- A tyre for an indoor robot car that steers by skidding, so it is dragged sideways at every turn.
- The rim is 25.5 mm wide over its two lips, each 1.2 mm thick. Its seat is 51 mm in diameter and 23.1 mm wide, between lips of 53.5 mm (outer) and 52.6 mm (inner). Two ribs, 0.8 mm high and 1.4 mm wide, run round the seat, each starting 2.4 mm in from its lip.
- The axle must stand 32 to 33 mm above the floor, because floor sensors depend on that height.
- Each wheel carries 2.4 N and up to 0.08 N m, at 200 rpm.
- Chassis edges come within 35 mm of the axle. Screw heads sit 1.4 mm inboard of the rim's inner edge.
- Club leaders change tyres by hand, without glue.
- Yearly need: 12,000.

Natural rubber grips smooth floors and stretches over the lips by hand. I mould it as a hollow shell, which gives a little over bumps and uses less rubber than a solid ring.

The outside is 65 mm, which puts the axle at 32.5 mm, and the width of 25.4 mm stays within the rim. The beads are 49.8 mm inside against a 51 mm seat, a stretch of 2.4 %. Each is 2.4 mm wide and drops between a lip and a rib, so a sideways drag cannot easily walk it off.

The tread is up to 0.9 mm deep, with a centre groove and two side grooves. Each shoulder has 30 slanted cross grooves, set half a pitch apart from side to side so that the blocks do not all land together. Sipes of 0.8 mm let the blocks flex. The blocks' inner corners are rounded where the cross grooves begin.

The part in FreeCAD (millimetres):

```python
"""Tyre. A hollow shell about its middle plane, with a herringbone tread."""

import FreeCAD as App
import Part
from FreeCAD import Vector
from math import pi, radians, tan

RIM_D = 51
RIM_W = 25.5
LIP_D = 53.5
LIP_T = 1.2
TYRE_D, TYRE_W, TYRE_WALL, TREAD_W, CROWN_DROP = 65, 25.4, 3, 20, 0.6
BEAD_SPAN, BEAD_W, STRETCH = RIM_W - 2 * LIP_T, 2.4, 1.2
TREAD_PITCHES, TREAD_DEPTH, CENTRE_GROOVE, SIDE_GROOVE = 30, 1, 0.9, (3.5, 4.8)
CROSS_GROOVE, SIPE, SIPE_FROM, NOTCH_FROM, TREAD_SLANT, SERRATIONS = 1.5, 0.8, 7, 1.4, 14, 90
SHOULDER_GROOVE, BLOCK_CORNER = (10.2, 10.9), 1.2

O, Y, Z = Vector(0, 0, 0), Vector(0, 1, 0), Vector(0, 0, 1)


def arc(*points):
    """An arc through three (x, z) points of the turned section."""
    return Part.Arc(*[Vector(x, 0, z) for x, z in points]).toShape()


def polyline(*points):
    """Straight lines through (x, z) points of the turned section."""
    return Part.makePolygon([Vector(x, 0, z) for x, z in points])


def groove(x, low, high):
    """A rectangle of the turned section, from x outwards."""
    return Part.Face(polyline((x, low), (x + 2, low), (x + 2, high), (x, high), (x, low)))


r, bead, half = TYRE_D / 2, (RIM_D - STRETCH) / 2, TYRE_W / 2
floor, edge, inside = r - TREAD_DEPTH, r - CROWN_DROP, r - TYRE_WALL
slant, pitch, mouth = tan(radians(TREAD_SLANT)), pi * TYRE_D / TREAD_PITCHES, SIDE_GROOVE[1] - 0.3

# one pitch of one shoulder: cross groove, notch and sipe
grooves = []
for y, width, start, end in ((0, CROSS_GROOVE, mouth, half), (pitch / 2, SIPE, SIPE_FROM, half),
                             (-pitch / 8, SIPE, NOTCH_FROM, SIDE_GROOVE[0] + 0.3)):
    y -= pitch / 2
    corners = [Vector(floor, y + z * slant + w * width / 2, z)
               for z, w in ((start, -1), (start, 1), (end, 1), (end, -1), (start, -1))]
    grooves.append(Part.Face(Part.makePolygon(corners)).extrude(Vector(2 * TREAD_DEPTH, 0, 0)))
# the blocks' corners are round where the cross groove starts
mouth_y, mouth_w = mouth * slant - pitch / 2, CROSS_GROOVE + 3 * BLOCK_CORNER
grooves.append(Part.makeBox(2 * TREAD_DEPTH, mouth_w, 0.8, Vector(floor, mouth_y - mouth_w / 2, mouth - 0.8)))
cutter = grooves[0].multiFuse(grooves[1:]).removeSplitter()
mouths = [e for e in cutter.Edges
          if e.BoundBox.XLength > TREAD_DEPTH
          and abs(e.CenterOfMass.z - mouth) < 0.01
          and abs(e.CenterOfMass.y - mouth_y) < CROSS_GROOVE]
cutter = cutter.makeFillet(BLOCK_CORNER, mouths)
cutters = [cutter, cutter.mirror(O, Z)]

wall = [
    arc((edge, TREAD_W / 2), (edge - 0.9, half - 0.9), (edge - 2.8, half)),
    arc((edge - 2.8, half), (edge - 4, half - 0.15), (LIP_D / 2 + 0.1, BEAD_SPAN / 2)),
    *polyline((LIP_D / 2 + 0.1, BEAD_SPAN / 2), (bead, BEAD_SPAN / 2), (bead, BEAD_SPAN / 2 - BEAD_W),
              (inside - 2, half - TYRE_WALL)).Edges,
    arc((inside - 2, half - TYRE_WALL), (inside - 0.8, half - TYRE_WALL - 0.6), (inside - 0.3, half - TYRE_WALL - 2)),
]
outline = wall + polyline((inside - 0.3, half - TYRE_WALL - 2), (inside - 0.3, TYRE_WALL + 2 - half)).Edges
outline += [e.mirror(O, Z) for e in reversed(wall)]
outline.append(arc((edge, -TREAD_W / 2), (r, 0), (edge, TREAD_W / 2)))
section = Part.Face(Part.Wire(outline))
section = section.cut([
    groove(floor + 0.1, -CENTRE_GROOVE / 2, CENTRE_GROOVE / 2),
    groove(floor + 0.1, SIDE_GROOVE[0], SIDE_GROOVE[1]),
    groove(floor + 0.1, -SIDE_GROOVE[1], -SIDE_GROOVE[0]),
    groove(floor - 0.2, SHOULDER_GROOVE[0], SHOULDER_GROOVE[1]),
    groove(floor - 0.2, -SHOULDER_GROOVE[1], -SHOULDER_GROOVE[0]),
])
tyre = section.Faces[0].revolve(O, Z, 360)

for k, cutter in enumerate(cutters):
    tyre = tyre.cut([cutter.rotated(O, Z, (k / 2 + i) * 360 / TREAD_PITCHES) for i in range(TREAD_PITCHES)])

# fine ribbing round both shoulders
ribbing = []
for side in (1, -1):
    notch = Part.makeBox(1.7, SIPE, 1.2, Vector(-1.7 / 2, -SIPE / 2, -1.2 / 2))
    notch = notch.rotated(O, Y, side * 20).translated(Vector(edge - 1.5, 0, side * (half - 0.1)))
    ribbing += [notch.rotated(O, Z, 1 + i * 360 / SERRATIONS) for i in range(SERRATIONS)]
tyre = tyre.cut(ribbing)

result = tyre
Part.show(result)
```
